Rear section of a 55 mm square servo motor, carrying bearing, encoder and cable connectors. Datum: shaft axis and front joint; z rearward, y up.

- Stator housing: 49.5 mm bore, 4.5 deep; M3 threads at (±21.5, 17.2), (±17.2, -21.5), for screws on 5.5 mm copper sealing washers; fixed 2.5 mm dowel at (23, -23).
- Potted winding: 45.4 mm across, up to z 3.5. Five leads pass rearward from its upper half.
- Bearing 22 x 7 from z 5, free to slide, 30 N radial; a 70 N spring behind it needs 1.5 mm.
- Encoder: seat at z 19, M2.5 screws at (±20, 0).
- Earth lug: M3 at (0, 17), bare metal.
- Two connectors on top at y 27.5, centres x ±14.3, z 14.3; M2.5 screws on a 19.8 mm square, 3.2 mm deep; 10 mm lead hole.
- Cover joint at z 30: M3 at (±18, 22.5), (±22.5, -18); gasket 52.8 mm square, 1 mm thick.
- IP50. 6,000 yearly.

So many bosses, ribs and openings in one 30 mm long box call for a die casting. I use A380 and machine the seats, joints and screw holes afterwards.

A 2.4 mm wall crosses the front and carries a 28 mm boss, which leaves 3 mm round the bearing. The 22 mm seat runs 1.5 mm past the bearing to give the spring its room, then drops to a 15 mm shaft hole. Two windows in the upper half of the wall let the leads through.

The boss's end and the two encoder screw bosses are milled in one plane at z 19, so the encoder sits square. The roof alone is too thin for the connector screws. Ribs under it bring the metal to 5.9 mm, enough for 3.9 mm of blind thread that does not break into the room.

At the rear a recess 0.8 mm deep takes the 1 mm gasket, so the cover stops on the metal rim with the rubber squeezed by a fifth. The front spigot has an O-ring groove. The housing screws pass outside that ring and into the room, so the washers under their heads must seal too.

The part in build123d (millimetres):

```python
"""Rear housing."""

from functools import cache
from math import radians, tan
from build123d import *

SIDE, CORNER_R = 55, 4
HALF = SIDE / 2
FLANGE_T = 9
HOUSING_L = 69
REAR_L = 30
HOUSING_AT = FLANGE_T
REAR_AT = HOUSING_AT + HOUSING_L
LEAD_IN, STOCK = 0.5, 0.5  # chamfer on bores and spigots; machining stock on castings
CAST_R = 0.8  # inside corners of castings
PITCH = {2.5: 0.45, 3: 0.5}  # ISO metric coarse
TAP_DRILL = {2.5: 2.05, 3: 2.5}
CLEARANCE = {2.5: 2.9, 3: 3.4}
DRILL_POINT, MOUTH = 140, 0.2  # carbide drills; chamfer on tapped mouths
SPIGOT_L, SPIGOT_PLAY = 4, 0.03
REAR_FIT_D = 49.5
SEAL_GROOVE_W = 1.3
SEAL_GROOVE_DEPTH = 0.75
SEAL_LAND = 1.2
DOWEL_DEPTH = 3.6
DOWEL_FREE_D = 2.6
REAR_DOWEL = (23, -23)
REAR_BEARING, REAR_BEARING_AT = (8, 22, 7), 83
SPRING_ROOM = 1.5
SPRING_AT = REAR_BEARING_AT + REAR_BEARING[2]
HOUSING_SCREWS = [(-21.5, 17.2), (21.5, 17.2), (-17.2, -21.5), (17.2, -21.5)]
REAR_DRAFT, TOP_EDGE_R = 0.6, 1.4
TOP_STOCK = 0.6  # machining stock on the connector face
RECESS_FIT_D, WALL_FROM, WALL_T, ROOM_SIDE, ROOM_R, ROOM_DRAFT = 46.4, 4, 2.4, 49.8, 2.5, 1.2
SCREW_SEAT, SCREW_SEAT_D = 6.1, 5.7  # spot faces of the housing screws
ROOF, ROOF_TO, ROOF_RIB_W, CORNER_RIB_W, RIB_T = 21.6, 26.6, 5, 12.5, 2
SCREW_BOSS_D, ENCODER_BOSS_D, BOSS_CORE_D, BOSS_CORE_DEPTH = 5.8, 5.2, 3.8, 8.5
BOSS_CORES = [(-19, 23.6), (19, 23.6), (-23.2, -18), (23.2, -18)]
BOSS_D, ENCODER_SEAT, SHAFT_HOLE_D = 28, 19, 15
WINDOW_FROM_R, WINDOW_TO_R, SPOKE_W, WINDOW_CORNER_R = 14.5, 21.3, 7.2, 1.5
EARTH_Y = 17
EARTH_SEAT = 15
EARTH_THREAD = 6.2
ENCODER_SCREW_R, ENCODER_THREAD = 20, 6
CONNECTOR_AT, CONNECTOR_SPACING, BASE_SCREW_PITCH = 92.3, 28.6, 19.8
SEAT_R, SEAT_CUT_W, SEAT_CUT_ARC = 18, 8, 20
LEAD_HOLE_D = 10
LEAD_HOLE_DEPTH = 9
BASE_THREAD = 3.9
COVER_THREAD = 8.1
COVER_SCREWS = [(-18, 22.5), (18, 22.5), (-22.5, -18), (22.5, -18)]
GASKET_SIDE = 52.8
GASKET_R = 4.1
GASKET_T = 1
GASKET_ROOM, GASKET_PLAY = 0.8, 0.1  # its recess, inside the rim that the cover is screwed onto
GASKET_SEAT = REAR_L - GASKET_ROOM
UP = (Align.CENTER, Align.CENTER, Align.MIN)


def slope(angle):
    return tan(radians(angle))


ENCODER_SCREWS = [(-ENCODER_SCREW_R, 0), (ENCODER_SCREW_R, 0)]
BASE_SCREWS = [(i * BASE_SCREW_PITCH / 2, j * BASE_SCREW_PITCH / 2) for i in (-1, 1) for j in (-1, 1)]
CONNECTOR_SIDES = (-CONNECTOR_SPACING / 2, CONNECTOR_SPACING / 2)  # power, feedback
LEAD_HOLES = [(side, CONNECTOR_AT - REAR_AT) for side in CONNECTOR_SIDES]  # x, z on the rear housing's top face
BASE_HOLES = [(x + dx, z + dz) for x, z in LEAD_HOLES for dx, dz in BASE_SCREWS]


def revolved(outline, mode=Mode.ADD, plane=Plane.XZ, axis=Axis.Z):
    """Adds or cuts the body of revolution of an (r, z) outline."""
    with BuildSketch(plane) as section:
        Polygon(*outline, align=None)
    return revolve(section.sketch, axis, mode=mode)


def arc_slot(r, start, arc, width, mode=Mode.ADD):
    """Adds a slot along an arc about the origin to the sketch."""
    with BuildLine(mode=Mode.PRIVATE) as middle:
        CenterArc((0, 0), r, start, arc)
    SlotArc(middle.line.edge(), width, mode=mode)


def spots(points, z, way):
    return [Plane((x, y, z), (1, 0, 0), (0, 0, way)) for x, y in points]


def drill_depth(size, thread):
    """Full-diameter depth of the drilled hole under a blind thread."""
    return round(thread + 2 * PITCH[size], 1)


def blind_holes(planes, d, depth, mouth_d, thread_d=None, thread=0):
    """Drilled holes with a chamfered mouth and the drill's point; the thread is plain, at its major diameter."""
    r, top = d / 2, (thread_d or d) / 2
    wall = [(top, -thread), (r, -thread)] if thread else []
    outline = [(0, 0), (mouth_d / 2, 0), (top, top - mouth_d / 2), *wall, (r, -depth), (0, -depth - r / slope(DRILL_POINT / 2))]
    with BuildPart() as hole:
        revolved(outline)
    add([plane * hole.part for plane in planes], mode=Mode.SUBTRACT)


def tapped_holes(planes, size, thread):
    blind_holes(planes, TAP_DRILL[size], drill_depth(size, thread), size + 2 * MOUTH, size, thread)


def free_dowel_hole(point, z, way):
    blind_holes(spots([point], z, way), DOWEL_FREE_D, DOWEL_DEPTH, DOWEL_FREE_D + 2 * MOUTH)


def spigot_outline(fit_d, z, way):
    """(r, z) from a spigot's root to its tip, with the O-ring groove and the lead-in."""
    r, root = (fit_d - SPIGOT_PLAY) / 2, fit_d / 2 - SEAL_GROOVE_DEPTH
    steps = [(r, 0), (r, SEAL_LAND), (root, SEAL_LAND), (root, SEAL_LAND + SEAL_GROOVE_W), (r, SEAL_LAND + SEAL_GROOVE_W),
             (r, SPIGOT_L - LEAD_IN), (r - LEAD_IN, SPIGOT_L)]
    return [(radius, z + way * along) for radius, along in steps]


def turn_spigot(fit_d, z, way):
    """Cuts a joint face and its spigot out of the casting."""
    outline = spigot_outline(fit_d, z, way)
    tip, clear = z + way * SPIGOT_L, z + way * (SPIGOT_L + 2)
    revolved([(SIDE, z), *outline, (0, tip), (0, clear), (SIDE, clear)], Mode.SUBTRACT)


def cover_bosses(d, mode=Mode.ADD):
    """Adds to the sketch a boss from the nearest wall to each cover screw."""
    for x, y in COVER_SCREWS:
        with Locations(Pos(x, y) * Rot(0, 0, 90 if y > 0 else 180 * (x < 0)) * Pos(d / 2, 0)):
            SlotCenterToCenter(d, d, mode=mode)


def drafted_room(z, depth, boss_d):
    """The room under the cover, from the joint at z: a drafted square, less the bosses."""
    with BuildPart() as room:
        with BuildSketch(Plane.XY.offset(z)):
            RectangleRounded(ROOM_SIDE, ROOM_SIDE, ROOM_R)
        extrude(amount=depth, taper=ROOM_DRAFT)
        with BuildSketch(Plane.XY.offset(z)):
            cover_bosses(boss_d)
        extrude(amount=depth, taper=-ROOM_DRAFT, mode=Mode.SUBTRACT)
    return room.part


def rear_room():
    """What the ejector die forms: the room, less all that stands on its floor."""
    floor, boss, boss_top = WALL_FROM + WALL_T, BOSS_D / 2, ENCODER_SEAT + STOCK
    with BuildPart() as room:
        add(drafted_room(REAR_L + STOCK, floor - REAR_L - STOCK, SCREW_BOSS_D))
        revolved([(0, floor), (boss + 1, floor), (boss, floor + 1), (boss - 0.5, boss_top), (0, boss_top)], Mode.SUBTRACT)
        # ribs under the roof take the connector screws; the outer ones reach to the bosses beside them
        with BuildSketch(Plane.XY.offset(ROOF_TO)):
            for x in {x for x, _ in BASE_HOLES}:
                with Locations((x, ROOF)):
                    RectangleRounded(CORNER_RIB_W if abs(x) > CONNECTOR_SPACING / 2 else ROOF_RIB_W, HALF - ROOF, 1.8, align=(Align.CENTER, Align.MIN))
        extrude(amount=floor - ROOF_TO, taper=-ROOM_DRAFT, mode=Mode.SUBTRACT)
        # bosses of the encoder's screws, tied in by a rib, and the earth boss
        with BuildSketch(Plane.XY.offset(boss_top)):
            Rectangle(SIDE, RIB_T)
        extrude(amount=floor - boss_top, taper=-2, mode=Mode.SUBTRACT)
        with Locations(*[(x, y, floor) for x, y in ENCODER_SCREWS]):
            Cone(ENCODER_BOSS_D / 2 + (boss_top - floor) * slope(2), ENCODER_BOSS_D / 2, boss_top - floor, align=UP, mode=Mode.SUBTRACT)
        with BuildSketch(Plane.XY.offset(EARTH_SEAT)):
            with Locations((0, EARTH_Y - 2)):
                SlotCenterToCenter(4, SCREW_BOSS_D, rotation=90)
        extrude(amount=floor - EARTH_SEAT, taper=-2, mode=Mode.SUBTRACT)
        fillet(room.edges().group_by(Axis.Z)[0], CAST_R)
    return room.part


def on_top(points):
    return [Plane((x, HALF, z), (1, 0, 0), (0, 1, 0)) for x, z in points]


def lead_hole_pins(reach=2 * TOP_STOCK):
    """The drafted holes under the connectors, with a flared mouth that spares the leads."""
    r, flare = LEAD_HOLE_D / 2, LEAD_HOLE_D / 2 + LEAD_IN + TOP_STOCK
    with BuildPart() as pin:
        revolved([(0, -LEAD_HOLE_DEPTH), (r - LEAD_HOLE_DEPTH * slope(2), -LEAD_HOLE_DEPTH), (r, -LEAD_IN), (flare, TOP_STOCK), (flare, reach), (0, reach)])
    return [plane * pin.part for plane in on_top(LEAD_HOLES)]


@cache
def rear_casting():
    front, floor, boss_top = -SPIGOT_L - STOCK, WALL_FROM + WALL_T, ENCODER_SEAT + STOCK
    spigot, recess, seat, hole = REAR_FIT_D / 2 + STOCK, RECESS_FIT_D / 2, REAR_BEARING[1] / 2 - STOCK, SHAFT_HOLE_D / 2
    spring_floor = SPRING_AT + SPRING_ROOM - REAR_AT - 0.4
    with BuildPart() as casting:
        with BuildSketch(Plane.XY.offset(-STOCK)) as outline:
            with Locations((0, TOP_STOCK / 2)):
                Rectangle(SIDE, SIDE + TOP_STOCK)
            fillet(outline.vertices().group_by(Axis.Y)[0], CORNER_R)
            fillet(outline.vertices().group_by(Axis.Y)[-1], TOP_EDGE_R)
        extrude(amount=REAR_L + 2 * STOCK, taper=REAR_DRAFT)
        revolved([(0, front), (spigot, front), (spigot + 0.3, -STOCK), (0, -STOCK)])
        add(rear_room(), mode=Mode.SUBTRACT)
        # front recess over the potted winding, the cored bearing seat, and windows for the phase and thermal leads
        revolved([(0, front), (recess + 0.1, front), (recess - 0.2, WALL_FROM - 1.3), (recess - 1.5, WALL_FROM), (seat + 0.2, WALL_FROM), (seat - 0.3, spring_floor),
                  (hole - 0.4, spring_floor), (hole - 0.8, boss_top), (0, boss_top)], Mode.SUBTRACT)
        with BuildSketch(Plane.XY.offset(floor + CAST_R)) as windows:
            Circle(WINDOW_TO_R)
            Circle(WINDOW_FROM_R, mode=Mode.SUBTRACT)
            Rectangle(SPOKE_W, SIDE, mode=Mode.SUBTRACT)
            with Locations((0, SPOKE_W / 2)):
                Rectangle(SIDE, SIDE, align=(Align.CENTER, Align.MAX), mode=Mode.SUBTRACT)
            fillet(windows.vertices(), WINDOW_CORNER_R)
        extrude(amount=-WALL_T - CAST_R, taper=3, mode=Mode.SUBTRACT)
        # the cover screws' bosses are cored from the front
        with Locations(*[(x, y, -STOCK) for x, y in BOSS_CORES]):
            Cone(BOSS_CORE_D / 2, BOSS_CORE_D / 2 - BOSS_CORE_DEPTH * slope(2.5), BOSS_CORE_DEPTH, align=UP, mode=Mode.SUBTRACT)
        add(lead_hole_pins(), mode=Mode.SUBTRACT)
    return casting.part


def rear_bore():
    """(r, z) of the turned bore, from the wall's face: bearing seat, spring seat, shaft hole."""
    seat, floor = REAR_BEARING[1] / 2, SPRING_AT + SPRING_ROOM - REAR_AT
    return [(seat + LEAD_IN, WALL_FROM), (seat, WALL_FROM + LEAD_IN), (seat, floor), (SHAFT_HOLE_D / 2, floor), (SHAFT_HOLE_D / 2, ENCODER_SEAT)]


with BuildPart() as housing:
    add(rear_casting())
    turn_spigot(REAR_FIT_D, 0, -1)
    revolved([(0, WALL_FROM), *rear_bore(), (0, ENCODER_SEAT)], Mode.SUBTRACT)
    split(bisect_by=Plane.XY.offset(REAR_L), keep=Keep.BOTTOM)
    with BuildSketch(Plane.XY.offset(GASKET_SEAT)):
        RectangleRounded(GASKET_SIDE + 2 * GASKET_PLAY, GASKET_SIDE + 2 * GASKET_PLAY, GASKET_R + GASKET_PLAY)
    extrude(amount=GASKET_T, mode=Mode.SUBTRACT)
    # encoder seat: the bearing boss, its ribs and the two screw bosses in one plane
    with BuildSketch(Plane.XY.offset(ENCODER_SEAT)):
        Circle(SEAT_R)
        for side in (0, 180):
            arc_slot(ENCODER_SCREW_R, side - SEAT_CUT_ARC / 2, SEAT_CUT_ARC, SEAT_CUT_W)
    extrude(amount=2, mode=Mode.SUBTRACT)
    # connector face
    split(bisect_by=Plane((0, HALF, 0), (1, 0, 0), (0, 1, 0)), keep=Keep.BOTTOM)
    tapped_holes(on_top(BASE_HOLES), 2.5, BASE_THREAD)
    with Locations(*spots(HOUSING_SCREWS, SCREW_SEAT + 2, 1)):
        CounterBoreHole(CLEARANCE[3] / 2, SCREW_SEAT_D / 2, 2, SCREW_SEAT + 2)
    tapped_holes(spots(COVER_SCREWS, GASKET_SEAT, 1), 3, COVER_THREAD)
    tapped_holes(spots(ENCODER_SCREWS, ENCODER_SEAT, 1), 2.5, ENCODER_THREAD)
    tapped_holes(spots([(0, EARTH_Y)], EARTH_SEAT, 1), 3, EARTH_THREAD)
    free_dowel_hole(REAR_DOWEL, 0, -1)

result = housing.part
```
